Where a 3 mm cord enters a ring-shaped lamp housing, something must keep a 20 N tug away from the solder joints inside. The wall there is about 2.4 mm thick and curves at 130 mm radius. It has a U-shaped notch 5 mm wide, open to the front, with its round foot centred 2.5 mm behind the rim. The lamp's cover later closes the notch from the front. The piece is laid in by hand with the cord already in place. Lamps stay indoors, and 200,000 of these are needed each year.

The notch is open, so the anchor can be a plain grooved sleeve that drops in sideways. It is moulded onto the cord in soft TPE, which grips the jacket without a clip or a knot.

A 5 mm neck fills the notch. Flanges 7 mm across stand on both sides, 3.1 mm apart, so the sleeve slips easily over the curved wall. The inner flange takes the tug and is the thicker one, at 1.2 mm. Sheared round the neck, it sees 20/(π × 5 × 1.2) = 1.1 MPa. The outer flange is 0.9 mm and only stops the cord from being pushed in. The bond to the jacket, about 49 mm², carries 0.4 MPa and needs a pull test.

The model, in CadQuery:

```python
"""Cord anchor."""

import cadquery as cq

CORD_D = 3
NECK_D = 5
FLANGE_D = 7

wall = 3.1

bore, neck, flange = CORD_D / 2, NECK_D / 2, FLANGE_D / 2

result = (
    cq.Workplane("XZ")
    .polyline([
        (bore, -wall - 1.2),
        (flange, -wall - 1.2),
        (flange, -wall),
        (neck, -wall),
        (neck, 0),
        (flange, 0),
        (flange, 0.9),
        (bore, 0.9),
    ])
    .close()
    .revolve(360, (0, 0, 0), (0, 1, 0))
)
```
